Copper wire lies in the fifteen slots of a servo motor's stator, and something has to insulate it from the steel. Design that lining for one slot.

Dimensions start from the stator's axis. Teeth stand every 24 degrees. A slot's two side walls lie parallel to the neighbouring teeth's centre lines, 4 mm from them, between 36.3 and 50.4 mm along the tooth. The floor is two flats, square to those lines, that meet in the middle. Corners have a 0.5 mm radius. Toward the axis the slot narrows under the tooth tips to a mouth 2.6 mm wide, which must stay open for winding.

The steel is 85 mm long, with a 1.5 mm insulating plate of the same slot shape at each end. The winding runs from a 600 V link, at up to about 135 °C, and is potted in epoxy. We need 75,000 a year.

Every tenth of a millimetre here takes room from the copper, so the lining should be thin sheet and not a moulding. I use a class F (155 °C) laminate of aramid paper and PET, 0.25 mm thick in all, die cut flat and folded hot over a form. Plain PET film of that thickness is good for 130 °C (class B), and the winding is some 5 °C past that, so a PET liner would age too fast. The laminate has some 20 °C in hand. The winding's real temperature must still be tested in a first motor.

Five folds turn the flat blank into the slot's shape: one in the middle of the floor, two at its corners, and two where the sides turn in under the tooth tips. Those lips are 2.3 mm long. They cover the steel that faces the first turns and stop just short of the mouth, which stays open.

The length is 88 mm. The liner thus runs through both end plates, and no bare steel edge shows where the wire leaves the slot.

CAD program (FreeCAD, mm):

```python
"""Slot liner. Folded to the slot; it stands out into both insulators."""

import math
import FreeCAD as App
import Part
from FreeCAD import Vector

STACK = 85
TEETH = 15
TOOTH_W = 8
TIP_U = 36.3
SLOT_U = 50.4
SLOT_R = 0.5
TOOTH_ANGLE = 360 / TEETH
LINER_T, LINER_LIP = 0.25, 2.3  # a class F laminate of aramid paper and PET; plain PET film would age too fast
CAP_T = 1.5


def spun(point, angle):
    x, y, _ = App.Rotation(Vector(0, 0, 1), angle).multVec(Vector(*point, 0))
    return x, y


def shape(points):
    """A face through corners (x, y), or (x, y, radius) where the corner is rounded."""
    corners = [Vector(p[0], p[1], 0) for p in points]
    bends = []
    for i, p in enumerate(points):
        corner = corners[i]
        if len(p) == 2:
            bends.append((corner,))
            continue
        radius = p[2]
        back = (corners[i - 1] - corner).normalize()
        ahead = (corners[(i + 1) % len(corners)] - corner).normalize()
        half_angle = back.getAngle(ahead) / 2
        setback = radius / math.tan(half_angle)
        middle = (back + ahead).normalize() * (radius / math.sin(half_angle) - radius)
        bends.append((corner + back * setback, corner + middle, corner + ahead * setback))

    edges = []
    for i, bend in enumerate(bends):
        edges.append(Part.LineSegment(bends[i - 1][-1], bend[0]).toShape())
        if len(bend) == 3:
            edges.append(Part.Arc(*bend).toShape())
    return Part.Face(Part.Wire(edges))


def liner_corners(inset):
    """One face of the liner, from lip to lip."""
    side = TOOTH_W / 2
    half = [spun((u, -v), TOOTH_ANGLE / 2) for u, v in ((TIP_U + inset, side + LINER_LIP), (TIP_U + inset, side + inset), (SLOT_U - inset, side + inset))]
    corners = [*[(x, -y) for x, y in half], ((SLOT_U - inset) / math.cos(math.radians(TOOTH_ANGLE / 2)), 0), *half[::-1]]
    return [corners[0], *[(*p, SLOT_R - inset) for p in corners[1:-1]], corners[-1]]


liner = shape(liner_corners(0) + liner_corners(LINER_T)[::-1]).extrude(Vector(0, 0, STACK + 2 * CAP_T))

result = liner
Part.show(result)
```
